Three of these join the two end frames of a laboratory manipulator, and each carries two motor-driven slides. Six are needed a year. Measure from the middle of the front end, on the plane where the slides sit.

- End frames: seats 433 mm apart. Each has a recess 2 deep and 200.08 wide; its outer edge lies 19.04 outside the slide plane, with 3.5 mm corner radii. Six 6.6 mm holes per frame lie 10 outside the plane, at 17, 51 and 85 each side.
- Slides: 56 wide, centred 58 each side. Their M4 threads are at 50, 225 and 400 mm, 17 either side of each slide's centre.
- The slides' outer flanks need a straight edge to lie against.
- Load: each slide pulls up to 125 N square to its seat, anywhere along it. Bow: under 0.1 mm.
- Dry laboratory air.
- Earth: the motors run on 200 V, and end frames, beams and slides are earthed through their screws. Threads and screw seats must be bare metal.

The beam must hold two slides parallel and hardly bow. I mill it from 6061 plate on both faces, 433 × 200 × 20 mm, and anodise it. The M6 threads and the floors of the counterbores are masked and stay bare, since the earth path runs through them.

A 172 mm wide seat, cut 1 mm deep, leaves a shoulder at each side for the slides' outer flanks. The two outer long edges have 3.5 mm chamfers, which clear the corner radii of the frames' recesses.

A window 345 × 52 mm between the slides saves about 0.9 kg. The section beside it is 148 × 19 mm, or 84,600 mm⁴. With 250 N at mid-length and free ends, it bows 250 × 433³ / (48 × 69,000 × 84,600) = 0.07 mm; screwed ends reduce that.

Each end has six M6 threads, 14 deep. The slide screws enter from outside, in counterbores 9 mm deep, which leave 10 mm of metal under their heads.

CAD program (FreeCAD, mm):

```python
"""Beam. x runs along it from the front end frame's outer face, so the beam's front end is at x = 16; z = 0 is the plane where the slides sit, and z points to the slides."""

import FreeCAD as App
import Part
from FreeCAD import Vector

X = Vector(1, 0, 0)
Z = Vector(0, 0, 1)
BOTH = (1, -1)
METRIC = {2: (0.4, 2.4, 4.4, 3.8, 1.5), 2.5: (0.45, 2.9, 5, 4.5, 2), 3: (0.5, 3.4, 6, 5.5, 2.5), 4: (0.7, 4.5, 8, 7, 3),
          5: (0.8, 5.5, 10, 8.5, 4), 6: (1, 6.6, 11, 10, 5), 8: (1.25, 9, 15, 13, 6)}


def tapped(at, out, m, depth):
    pitch = METRIC[m][0]
    core = m - pitch
    drilled = depth + 3 * pitch
    return [Part.makeCylinder(m / 2, depth, Vector(*p), -out).fuse(Part.makeCylinder(core / 2, drilled, Vector(*p), -out))
            for p in at]


def clearance(at, out, m, depth, sink):
    d, sink_d = METRIC[m][1:3]
    return [Part.makeCylinder(d / 2, depth, Vector(*p), -out).fuse(Part.makeCylinder(sink_d / 2, sink, Vector(*p), -out))
            for p in at]


FRAME_L = 465
FRAME_T = 18
REBATE = 2
BEAM_W, BEAM_T, BEAM_EDGE, SEAT_DEPTH = 200, 20, 3.5, 1
BEAM_FROM, BEAM_TO = FRAME_T - REBATE, FRAME_L - FRAME_T + REBATE
WINDOW_W, WINDOW_FROM, WINDOW_TO, WINDOW_R = 52, 60, 405, 10
BEAM_SCREW_Y, BEAM_SCREW_DEPTH = (-85, -51, -17, 17, 51, 85), 10
PAIR = 116  # between the centre lines of the beam's two slides
BEAM_END_HOLES = [hole for x, out in ((BEAM_FROM, -X), (BEAM_TO, X))
                  for hole in tapped([(x, y, -BEAM_SCREW_DEPTH) for y in BEAM_SCREW_Y], out, 6, 14)]
BED_W = 56
BED_HOLES = [(x, s * 17) for x in (66, 241, 416) for s in BOTH]
BEAM_BED_HOLES = clearance([(x, y + middle, SEAT_DEPTH - BEAM_T) for middle in (-PAIR / 2, PAIR / 2) for x, y in BED_HOLES],
                           -Z, 4, BEAM_T - SEAT_DEPTH, sink=9)


def block(x, y, z):
    """A box between two values of x, of y and of z."""
    return Part.makeBox(x[1] - x[0], y[1] - y[0], z[1] - z[0], Vector(x[0], y[0], z[0]))


def across(width):
    return -width / 2, width / 2


beam = block((BEAM_FROM, BEAM_TO), across(BEAM_W), (SEAT_DEPTH - BEAM_T, SEAT_DEPTH))
lower_edges = [e for e in beam.Edges
               if abs(e.CenterOfMass.z - (SEAT_DEPTH - BEAM_T)) < 1e-4 and abs(e.CenterOfMass.y) > BEAM_W / 4]
beam = beam.makeChamfer(BEAM_EDGE, lower_edges)
beam = beam.cut(block((BEAM_FROM, BEAM_TO), across(PAIR + BED_W), (0, SEAT_DEPTH)))

window = block((WINDOW_FROM, WINDOW_TO), across(WINDOW_W), (-BEAM_T, 0))
corners = [e for e in window.Edges if abs(e.CenterOfMass.z + BEAM_T / 2) < 1e-4]
beam = beam.cut(window.makeFillet(WINDOW_R, corners))

beam = beam.cut(BEAM_BED_HOLES + BEAM_END_HOLES)

result = beam.removeSplitter()
Part.show(result)
```
